- One sheet of a servo motor's stator stack, which is 90 mm long.
- Datum: the motor's axis.
- Outside: an aluminium housing, bore 100 H7, wall about 6. The stack is held by this bore alone, against 32 Nm, up to 110 °C.
- Inside: a rotor 60 mm across with eight poles, at up to 6,000 rpm. It needs 0.7 mm of air or more.
- Winding: 12 coils of 27 turns in 1.06 mm wire, each spanning 45°, one coil side to a slot. Slot insulation is 0.3 thick. The wires enter from the bore.
- The sheets are joined into one stack before winding.
- 1,080,000 sheets a year.

Eight poles at 6,000 rpm turn the flux at 400 Hz, so eddy currents decide the sheet. M400-50A, 0.5 mm thick, has about three times the resistivity of mild steel; a phosphate coat insulates each sheet. Over a million a year pay for a progressive die.

The outside is 100.18 +0.08/-0.02. In the 100 H7 bore that leaves at least 0.125 mm of shrink fit cold, and about 0.02 at 110 °C, when the aluminium has grown away. The 61.5 bore gives 0.75 mm of air.

Twelve coils with a side in each slot make 24 slots. Their flanks leave parallel teeth 4.2 wide, so the flux density stays even along a tooth. A slot has about 61 mm² for 24 mm² of copper, and its 2.2 mm mouth passes the wire. Behind the slots, 7 mm of yoke remains. Four half-round notches at the rim, each behind a tooth, take the weld seams below the fitting surface.

CAD program (build123d, mm):

```python
"""Lamination."""

import math
from build123d import *

STATOR_D = 100
SHEET_T = 0.5
STATOR_BORE = 61.5
SHRINK_FIT = 0.18                                       # into the housing at 170 C; 0.08 is left at 110 C and holds over 200 Nm
SLOTS, TOOTH_W, SLOT_OPENING, SLOT_TOP, SLOT_FLOOR, SLOT_R = 24, 4.2, 2.2, 32, 43, 1.2
SLOT_ANGLE = 360 / SLOTS
WELD_NOTCH_D, WELDS = 3, 4


def tan(degrees):
    return math.tan(math.radians(degrees))


def polygon(corners, plane=Plane.XY):
    """A sketch through corners (x, y); a third number is that corner's radius."""
    with BuildSketch() as sketch:
        points = [corner[:2] for corner in corners]
        clockwise = sum(a[0] * b[1] - b[0] * a[1] for a, b in zip(points, points[1:] + points[:1])) < 0
        Polygon(*(points[::-1] if clockwise else points), align=None)
        for x, y, *radius in corners:
            if radius:
                fillet(sketch.vertices().sort_by_distance((x, y, 0))[0], radius[0])
    return plane * sketch.sketch


def slot_half(radius, inset=0):
    """Half the width of a slot between parallel teeth, at that distance from the axis."""
    return radius * tan(SLOT_ANGLE / 2) - (TOOTH_W / 2 + inset) / math.cos(math.radians(SLOT_ANGLE / 2))


def slot_shape(top, inset=0):
    """Corners of the slot on the +x axis from top to its floor, set in by inset."""
    floor = SLOT_FLOOR - inset
    return [(top, -slot_half(top, inset)), (floor, -slot_half(floor, inset), SLOT_R - inset),
            (floor, slot_half(floor, inset), SLOT_R - inset), (top, slot_half(top, inset))]


def slot_punch():
    near, *floor, far = slot_shape(SLOT_TOP)
    mouth, half = STATOR_BORE / 2 - 1, SLOT_OPENING / 2
    return [(mouth, -half), (SLOT_TOP, -half), near, *floor, far, (SLOT_TOP, half), (mouth, half)]


with BuildPart() as sheet:
    with BuildSketch():
        Circle((STATOR_D + SHRINK_FIT) / 2)
        Circle(STATOR_BORE / 2, mode=Mode.SUBTRACT)
        with PolarLocations(0, SLOTS, SLOT_ANGLE / 2):
            add(polygon(slot_punch()), mode=Mode.SUBTRACT)
        with PolarLocations(STATOR_D / 2, WELDS, 45):
            Circle(WELD_NOTCH_D / 2, mode=Mode.SUBTRACT)
    extrude(amount=SHEET_T)

result = sheet.part
```
